This cover closes the gear room of a waterproof servo and carries the servo in its chassis. Heights count from its joint with the case, x and y from the middle.

- Case: 20.2 x 40.5, corners 1.8, with a 0.6 O-ring in a rebate 0.43 deep round the joint. M1.6 threads at x ±8, y -3.1, for screws from above with a 1.3 x 0.4 O-ring under each head; clear passages for 1.7 mm screws at ±7.15, ±17.3.
- Gear deck: its rim, 17.64 x 37.94, enters the cover and locates it. Rim and corners stand 1.10 high and must be held down.
- Chassis: four 4.5 holes on 49.5 x 10, level with the joint.
- Output, y -10.2: a 10 x 2.5 bearing from height 9.1, a 6 x 0.8 O-ring above it, the horn's spline from 13.2.
- Gear pins, y 0.3 and 9.3: 3.6 mm bushes, flange faces at 9.1.
- Third wheel, y 0.3: radius 7.1, from 6.5 to 8.9. The stops must clear it.
- Output wheel: radius 8.4, up to 6.2. Its dog, 2.4 wide and 7.25 in radius, reaches 8.9. Stop it 100 degrees either side of -y against 2.97 N m.

Mud and water outside, grease inside. 30,000 a year.

One moulding in PA6-GF30 can hold the lugs, bearing seat, bush seats and stops, and at 30,000 a year it pays for its mould. It parts at the joint. Outside and gear room share 1 degree of draft, so the side walls stay 1.25 mm thick under a 1.3 roof.

The bearing slips into a 10.02 seat, with the shaft's O-ring gland directly above. Two stops hang from the roof. The dog meets each between radii 5.1 and 7.25, over 2.45 mm of height: 2970/6.05/5.4 is about 91 MPa. Each stop is cored near the wall against sink.

Posts in the corners end at 1.07, which is 0.03 below the deck's corners, so the screws clamp the deck. The posts have 1.35 pilot holes for thread-forming screws from below. Two more screws sink 1.6 into the top. The lugs are 2.7 thick, with a 1.3 gusset in the middle of each.

The model, in FreeCAD:

```python
"""Top cover. Heights here count from the servo's underside; the joint with the case is at z = 25.8."""

import math
import FreeCAD as App
import Part
from FreeCAD import Vector

WIDTH, LENGTH, CORNER_R = 20.2, 40.5, 1.8
CASE_TOP = 25.8
TOP = 38.0
EDGE_R, DRAFT, INNER_DRAFT = 0.5, 1.0, 0.5
BOSS_D, BOSS_TOP = 13.0, 39.0
LUG_WIDTH, LUG_SPAN, LUG_THICK, LUG_R = 18.0, 55.0, 2.7, 2.0
MOUNT_X, MOUNT_Y, MOUNT_D, MOUNT_SLOT = 10.0, 49.5, 4.5, 2.0  # standard servo bay, holes on 49.5 x 10
GUSSET_THICK, GUSSET_TOP, GUSSET_END, GUSSET_R, LUG_BLEND = 1.3, 31.3, 26.6, 0.6, 0.4
LABEL_Y = 9.4
LABEL_WIDTH = 16.0
LABEL_LENGTH = 10.4
LABEL_R = 1.6
LABEL_MARGIN, LABEL_DEPTH = 0.3, 0.2
MARK_X, MARK_Y, MARK_D, MARK_DEPTH = 7.5, 17.7, 3.4, 0.05
OUTPUT_Y = -10.2
LAST_MESH, OTHER_MESHES = 10.5, 9.0  # centre distances
CENTRE_Y = OUTPUT_Y + LAST_MESH
MOTOR_Y = CENTRE_Y + OTHER_MESHES
STOP_ANGLE = 100
SIDE_X = 8.0
SIDE_Y = -3.1
SIDE_RECESS = 3.7
TOP_SEAT = 36.4
SIDE_HOLE = 1.7
LONG_X = 7.15
LONG_Y = 17.3
LONG_D = 1.7
LONG_PILOT = 1.35
SIDE_SCREWS = [(side * SIDE_X, SIDE_Y) for side in (-1, 1)]
LONG_SCREWS = [(side * LONG_X, end * LONG_Y) for end in (-1, 1) for side in (-1, 1)]
HEAD_GLAND = 0.6
HEAD_GLAND_D = 2.0
SHAFT_GLAND_D = 7.3
SHAFT_GLAND = 1.0
SHAFT_HOLE = 6.2
NEST_WIDTH = 18.3
NEST_LENGTH = 38.6
NEST_R = 1.3
RIM_TOP = 26.9
DECK_PINCH = 0.03  # the top cover's posts land this much before its rim, so the six screws clamp the deck to the case
SEAT_PLAY = 0.1
WHEEL_ROOM = 0.15
INNER_R, GEAR_ROOM_INSET = 0.3, 0.3
CEILING, SEAT_R, CORNER_POST_R, HEAD_BOSS_R = 36.7, 6.2, 1.5, 2.8
STOP_BOTTOM, STOP_THICK, STOP_WEB, STOP_CORE, ROOF_RIB, ROOF_RIB_HEIGHT = 32.25, 4.0, 1.0, 1.4, 0.8, 1.4
CHANNEL_WIDTH, CHANNEL_RIB, CHANNEL_DEPTH = 1.8, 0.9, 1.6
THIRD_WHEEL = (0.4, 34, -0.15, 0.9)  # module, teeth, shift, addendum
BREAK = 0.1
BUSH_D = 3.6
BUSH_LENGTH = 1.6
BUSH_FLANGE = 0.2
BUSH_PRESS = 0.03
BUSH_BOSS_R, ROOF_BOSS_Z, PIN_POCKET_D, PIN_POCKET_TOP = 2.9, 35.1, 2.3, 37.0
UPPER_BEARING = (6, 10, 2.5)
SLIP = 0.02
END_FLOAT = 0.15
UPPER_BEARING_Z = 34.9
DOG_WIDTH = 2.4
UP = Vector(0, 0, 1)


def tip_r(module, teeth, shift, addendum):
    return module * (teeth / 2 + addendum + shift)


def draw_in(height, taper):
    """How far a wall with that taper leans in over the height."""
    return height * math.tan(math.radians(taper))


def four(x, y):
    """The corners of an x by y rectangle round the origin."""
    return [(side * x / 2, end * y / 2) for end in (-1, 1) for side in (-1, 1)]


def edges_at(shape, z):
    return [e for e in shape.Edges if abs(e.CenterOfMass.z - z) < 1e-3]


def block(width, length, height, x, y, z):
    """A box centred on x and y, standing on z."""
    return Part.makeBox(width, length, height, Vector(x - width / 2, y - length / 2, z))


def join_arcs(arcs):
    """A closed wire of the arcs with straight lines between them."""
    edges = []
    for arc, following in zip(arcs, arcs[1:] + arcs[:1]):
        start, end = arc.valueAt(arc.LastParameter), following.valueAt(following.FirstParameter)
        edges += [arc, Part.makeLine(start, end)]
    return Part.Wire(edges)


def rounded_rectangle(width, length, radius, z):
    x, y = width / 2 - radius, length / 2 - radius
    corners = [(x, y, 0), (-x, y, 90), (-x, -y, 180), (x, -y, 270)]
    return join_arcs([Part.makeCircle(radius, Vector(cx, cy, z), UP, a, a + 90) for cx, cy, a in corners])


def slot(separation, width, z):
    """A round-ended slot along x, with its end centres that far apart."""
    x = separation / 2
    return join_arcs([Part.makeCircle(width / 2, Vector(x, 0, z), UP, -90, 90),
                      Part.makeCircle(width / 2, Vector(-x, 0, z), UP, 90, 270)])


def tapered_block(width, length, radius, z, height, taper):
    inset = draw_in(height, taper)
    return Part.makeLoft([rounded_rectangle(width, length, radius, z),
                          rounded_rectangle(width - 2 * inset, length - 2 * inset, radius - inset, z + height)], True, True)


def half_section(points):
    """A turned piece's half section through (radius, height) points."""
    return Part.Face(Part.makePolygon([Vector(r, 0, z) for r, z in points + points[:1]]))


def side_slots(width, bottom, top):
    """Round-ended slots from the two side screws out through the side walls."""
    piece = Part.Face(slot(2 * width, width, bottom)).extrude(Vector(0, 0, top - bottom))
    return [piece.translated(Vector(x + math.copysign(width, x), y, 0)) for x, y in SIDE_SCREWS]


def nest_outline(inset, z):
    """The outline with which the gear deck nests in the case; inset, it bounds the gear room."""
    return rounded_rectangle(NEST_WIDTH - 2 * inset, NEST_LENGTH - 2 * inset, max(NEST_R - inset, 0.5), z)


def corner_posts(radius, reach, bottom):
    """Posts of that radius round the long screws, each drawn out into its corner."""
    size = 2 * radius + reach
    post = tapered_block(size, size, radius, bottom, CEILING - bottom, -INNER_DRAFT)
    return [post.translated(Vector(x, y, 0)) for x, y in four(2 * LONG_X + reach, 2 * LONG_Y + reach)]


def screw_gland():
    """The conical mouth of a case screw's hole, from the head's seat (z = 0) up."""
    return Part.makeCone(HEAD_GLAND_D / 2, SIDE_HOLE / 2, HEAD_GLAND)


def make_stops():
    """The two stops: each runs from the bearing's way in to the side wall, and lies flat against the output gear's dog."""
    height = CEILING - STOP_BOTTOM
    grow = draw_in(height, INNER_DRAFT)
    near, far = DOG_WIDTH / 2, DOG_WIDTH / 2 + STOP_THICK
    section = half_section([(near, STOP_BOTTOM), (far, STOP_BOTTOM), (far + grow, CEILING), (near - grow, CEILING)])
    stop = section.extrude(Vector(0, -WIDTH, 0))
    stop = stop.rotated(Vector(0, 0, 0), UP, STOP_ANGLE).translated(Vector(0, OUTPUT_Y, 0))
    stop = stop.common(block(NEST_WIDTH, NEST_LENGTH, height, 0, 0, STOP_BOTTOM))
    for y, radius in ((OUTPUT_Y, UPPER_BEARING[1] / 2 + SEAT_PLAY), (CENTRE_Y, tip_r(*THIRD_WHEEL) + 2 * WHEEL_ROOM)):
        stop = stop.cut(Part.makeCone(radius, radius - grow, height, Vector(0, y, STOP_BOTTOM)))
    return [stop, stop.mirror(Vector(0, 0, 0), Vector(1, 0, 0))]


lug_top, bearing_top = CASE_TOP + LUG_THICK, UPPER_BEARING_Z + UPPER_BEARING[2]
pins, posts = [(0, CENTRE_Y), (0, MOTOR_Y)], RIM_TOP - DECK_PINCH

# Shell, with the recesses for the top screws
cover = tapered_block(WIDTH, LENGTH, CORNER_R, CASE_TOP, TOP - CASE_TOP, DRAFT)
cover = cover.cut(side_slots(SIDE_RECESS, TOP_SEAT, TOP))
cover = cover.makeFillet(EDGE_R, edges_at(cover, TOP))

# Forked lugs and their gussets
lugs = tapered_block(LUG_WIDTH, LUG_SPAN, LUG_R, CASE_TOP, LUG_THICK, DRAFT)
lugs = lugs.makeFillet(EDGE_R / 2, edges_at(lugs, lug_top))
for x, y in four(MOUNT_X, MOUNT_Y):
    lugs = lugs.cut(Part.makeCylinder(MOUNT_D / 2, LUG_THICK, Vector(x, y, CASE_TOP)))
for x, y in four(MOUNT_X, MOUNT_Y + MOUNT_D):
    lugs = lugs.cut(block(MOUNT_SLOT, MOUNT_D, LUG_THICK, x, y, CASE_TOP))
cover = cover.fuse(lugs).removeSplitter()
cover = cover.makeFillet(LUG_BLEND, [e for e in edges_at(cover, lug_top)
                                     if abs(e.CenterOfMass.x) < 1e-3 and abs(e.CenterOfMass.y) < LENGTH / 2])
root, sunk = LENGTH / 2 - EDGE_R, lug_top - 2 * GUSSET_R
gussets = []
for end in (-1, 1):
    corners = [(root, sunk), (GUSSET_END, sunk), (GUSSET_END, lug_top), (root, GUSSET_TOP), (root, sunk)]
    profile = Part.makePolygon([Vector(-GUSSET_THICK / 2, end * y, z) for y, z in corners])
    gusset = Part.Face(profile).extrude(Vector(GUSSET_THICK, 0, 0))
    sloping = [e for e in gusset.Edges if e.BoundBox.YLength > 1 and e.CenterOfMass.z > lug_top]
    gussets.append(gusset.makeFillet(GUSSET_R, sloping))
cover = cover.fuse(gussets).removeSplitter()

# Boss round the output
boss_height = BOSS_TOP - TOP
boss = Part.makeCone(BOSS_D / 2, BOSS_D / 2 - draw_in(boss_height, DRAFT), boss_height, Vector(0, OUTPUT_Y, TOP))
boss = boss.makeFillet(EDGE_R, edges_at(boss, BOSS_TOP))
cover = cover.fuse(boss).removeSplitter()

# Label recess and the round marks of the mould's inserts
label = Part.Face(rounded_rectangle(LABEL_WIDTH + 2 * LABEL_MARGIN, LABEL_LENGTH + 2 * LABEL_MARGIN,
                                    LABEL_R + LABEL_MARGIN, TOP - LABEL_DEPTH)).extrude(Vector(0, 0, LABEL_DEPTH))
cover = cover.cut(label.translated(Vector(0, LABEL_Y, 0)))
for x, y in four(2 * MARK_X, 2 * MARK_Y):
    cover = cover.cut(Part.makeCylinder(MARK_D / 2, MARK_DEPTH, Vector(x, y, TOP - MARK_DEPTH)))

# Gear room
room = Part.makeLoft([nest_outline(GEAR_ROOM_INSET, CASE_TOP),
                      nest_outline(GEAR_ROOM_INSET + draw_in(CEILING - CASE_TOP, DRAFT), CEILING)], True, True)
room = room.makeFillet(INNER_R, edges_at(room, CEILING))
cover = cover.cut(room)

# Stops
cover = cover.fuse(make_stops()).removeSplitter()

# Corner posts for the long screws, and a channel of two ribs under each top screw; all stand on the deck
channel = tapered_block(CHANNEL_DEPTH, CHANNEL_WIDTH + 2 * CHANNEL_RIB, 0.2, posts, CEILING - posts, -INNER_DRAFT)
channel_x = (NEST_WIDTH - 2 * GEAR_ROOM_INSET - CHANNEL_DEPTH / 2) / 2
channels = [channel.translated(Vector(side * channel_x, SIDE_Y, 0)) for side in (-1, 1)]
cover = cover.fuse(corner_posts(CORNER_POST_R, 1.0, posts) + channels).removeSplitter()
channel_top = CHANNEL_WIDTH - 2 * draw_in(ROOF_BOSS_Z - CASE_TOP, INNER_DRAFT)
way = Part.makeLoft([slot(2 * SIDE_X, CHANNEL_WIDTH, CASE_TOP), slot(2 * SIDE_X, channel_top, ROOF_BOSS_Z)], True, True)
cover = cover.cut(way.translated(Vector(0, SIDE_Y, 0)))

# Bosses under the roof
roof = CEILING - ROOF_BOSS_Z
nest = block(NEST_WIDTH, NEST_LENGTH, roof, 0, 0, ROOF_BOSS_Z)
bosses = []
for x, y in SIDE_SCREWS:
    head = Part.makeCylinder(HEAD_BOSS_R, roof, Vector(x, y, ROOF_BOSS_Z))
    head = head.fuse(Part.makeBox(2 * HEAD_BOSS_R, CENTRE_Y - SIDE_Y, roof, Vector(x - HEAD_BOSS_R, y, ROOF_BOSS_Z)))
    bosses.append(head.removeSplitter().common(nest))
for x, y in pins:
    bosses.append(Part.makeCylinder(BUSH_BOSS_R, roof, Vector(x, y, ROOF_BOSS_Z)))
bosses.append(Part.makeCylinder(SEAT_R, roof, Vector(0, OUTPUT_Y, ROOF_BOSS_Z)))
cover = cover.fuse(bosses).removeSplitter()
rib_z = CEILING - ROOF_RIB_HEIGHT
ribs = [block(ROOF_RIB, NEST_LENGTH, ROOF_RIB_HEIGHT, 0, 0, rib_z)]
ribs += [block(NEST_WIDTH, ROOF_RIB, ROOF_RIB_HEIGHT, x, y, rib_z) for x, y in pins]
cover = cover.fuse(ribs).removeSplitter()

# The stops are cored beside the wall, against sink
beyond = math.radians(STOP_ANGLE - 90)
core_y = OUTPUT_Y + SIDE_X * math.tan(beyond) + (DOG_WIDTH / 2 + STOP_WEB + STOP_CORE / 2) / math.cos(beyond)
for side in (-1, 1):
    cover = cover.cut(Part.makeCone(STOP_CORE / 2, STOP_CORE / 2 - 0.04, TOP_SEAT - HEAD_GLAND - STOP_BOTTOM,
                                    Vector(side * SIDE_X, core_y, STOP_BOTTOM)))

# Bearing seat, shaft seal gland and shaft hole
seat, seat_top, gland_top = (UPPER_BEARING[1] + SLIP) / 2, bearing_top + END_FLOAT, bearing_top + SHAFT_GLAND
bore = half_section([(0, ROOF_BOSS_Z), (seat + 0.3, ROOF_BOSS_Z), (seat, ROOF_BOSS_Z + 0.3), (seat, seat_top),
                     (SHAFT_GLAND_D / 2 + 0.15, seat_top), (SHAFT_GLAND_D / 2, seat_top + 0.15), (SHAFT_GLAND_D / 2, gland_top),
                     (SHAFT_HOLE / 2, gland_top), (SHAFT_HOLE / 2, BOSS_TOP), (0, BOSS_TOP)]).revolve(Vector(0, 0, 0), UP, 360)
cover = cover.cut(bore.translated(Vector(0, OUTPUT_Y, 0)))

# Seats for the bushes
for x, y in pins:
    base = Vector(x, y, ROOF_BOSS_Z)
    cover = cover.cut(Part.makeCylinder((BUSH_D - BUSH_PRESS) / 2, BUSH_LENGTH - BUSH_FLANGE + BREAK, base))
    cover = cover.cut(Part.makeCone(BUSH_D / 2 + BREAK, BUSH_D / 2 - BREAK, 2 * BREAK, base))
    cover = cover.cut(Part.makeCylinder(PIN_POCKET_D / 2, PIN_POCKET_TOP - ROOF_BOSS_Z, base))

# Seats and holes for the screws
cover = cover.cut(side_slots(SIDE_RECESS, TOP_SEAT, CEILING))
for x, y in SIDE_SCREWS:
    gland = screw_gland().rotated(Vector(0, 0, 0), Vector(1, 0, 0), 180)
    cover = cover.cut(gland.translated(Vector(x, y, TOP_SEAT)))
    cover = cover.cut(Part.makeCylinder(SIDE_HOLE / 2, TOP_SEAT - ROOF_BOSS_Z, Vector(x, y, ROOF_BOSS_Z)))
for x, y in LONG_SCREWS:
    base = Vector(x, y, posts)
    cover = cover.cut(Part.makeCone(LONG_PILOT / 2, LONG_PILOT / 2 - 0.09, CEILING - posts, base))
    cover = cover.cut(Part.makeCone(LONG_D / 2, LONG_PILOT / 2 - 0.05, 0.3, base))

result = cover.removeSplitter()
Part.show(result)
```
